We need the soft nose of an automatic vehicle's bumper, 430 mm long, 400 pieces a year. It must hold a contact strip 6 mm high and 3 mm thick so that a light touch anywhere along the front closes it, and then keep yielding.

Distances are from the vehicle's end wall; heights are about the bumper's centreline.
- A metal channel holds it. The slot lies from 2.5 to 5.7 mm out and is 15.4 mm high; the mouth is 11.4 mm high and ends 7 mm out.
- End caps plug in with two 3 mm pegs, 5 mm apart in height and 5.5 mm out.
- The strip's lead, two 1.5 mm wires, turns back in one end cap, runs behind the strip to mid-length and leaves through a hole in the channel's back.
- Push buttons on the same end reach 18.7 mm out, and an emergency stop 14 mm. The vehicle runs on 5.6 mm after first touch and must not reach the buttons.

The floor is 27 mm below the centreline. Use is indoors, with daily knocks.

Run-on decides the reach: 18.7 + 5.6 = 24.3 mm, so the nose stands 25 mm out. The section is constant, which suits extruded EPDM, cut to length.

The nose is a hollow 18 mm high with 1.5 mm walls and 7 mm corner radii. A strip lying at the back would close only after the hollow had collapsed. A 2 mm web therefore holds it just behind the front wall, with 0.2 mm between them. Behind the web, a chamber gives another 9.6 mm of travel. The strip's lead runs in it and leaves through the slit between the feet; even where its two wires lie one behind the other, 9.6 - 3 = 6.6 mm remain, more than the run-on.

Two feet, 15 mm high overall and 2.8 mm thick, slide in the channel with 0.2 mm of play on each face. They hang on 1.5 mm necks. The slit between them is 8 mm high, which the caps' two tapered pegs nearly fill, so the pegs also keep the feet spread at the ends.

The part in CadQuery (millimetres):

```python
"""Bumper rubber. x runs out from the end wall, y is the height about the centreline, and z runs along the bumper."""

import cadquery as cq

BUMPER_L = 430
BUMPER_H = 18
BUMPER_OUT = 25
CARRIER_D, CARRIER_BACK, CARRIER_WALL, CARRIER_MOUTH = 7, 2.5, 1.3, 11.4  # the metal channel: overall depth, back, walls, mouth
RUBBER_WALL, RUBBER_WEB, RUBBER_NOSE_R, SLIDE_PLAY = 1.5, 2, 7, 0.2  # the nose's radius is the outside one
RUBBER_NECK = CARRIER_MOUTH - 2 * SLIDE_PLAY
RUBBER_SLIT = RUBBER_NECK - 2 * RUBBER_WALL
STRIP_T = 3
STRIP_BACK = BUMPER_OUT - RUBBER_WALL - SLIDE_PLAY - STRIP_T


def bar(x0, x1, height):
    """A full-length bar from x0 to x1, centred on the bumper's centreline."""
    return cq.Workplane("XY", origin=(x0, 0, 0)).box(x1 - x0, height, BUMPER_L, centered=(False, True, True))


def rubber():
    """A hollow nose on two feet that slide in the carrier. A web holds the contact strip just behind the nose, where it
    switches within 1.5 mm; the chamber behind the web then gives 9.6 mm more, less what the strip's lead takes up."""
    heel, toe, back = CARRIER_BACK + SLIDE_PLAY, CARRIER_D - CARRIER_WALL - SLIDE_PLAY, CARRIER_D + SLIDE_PLAY
    nose = bar(back, BUMPER_OUT, BUMPER_H).edges("|Z and >X").fillet(RUBBER_NOSE_R)
    chamber = (
        bar(back + RUBBER_WALL, BUMPER_OUT - RUBBER_WALL, BUMPER_H - 2 * RUBBER_WALL)
        .edges("|Z and >X")
        .fillet(RUBBER_NOSE_R - RUBBER_WALL)
    )
    return (
        nose.cut(chamber)
        .union(bar(heel, back, RUBBER_NECK))
        .union(bar(heel, toe, BUMPER_H - 2 * (CARRIER_WALL + SLIDE_PLAY)))
        .cut(bar(0, back + 2 * RUBBER_WALL, RUBBER_SLIT))
        .union(bar(STRIP_BACK - RUBBER_WEB, STRIP_BACK, BUMPER_H - RUBBER_WALL))
    )


result = rubber()
```
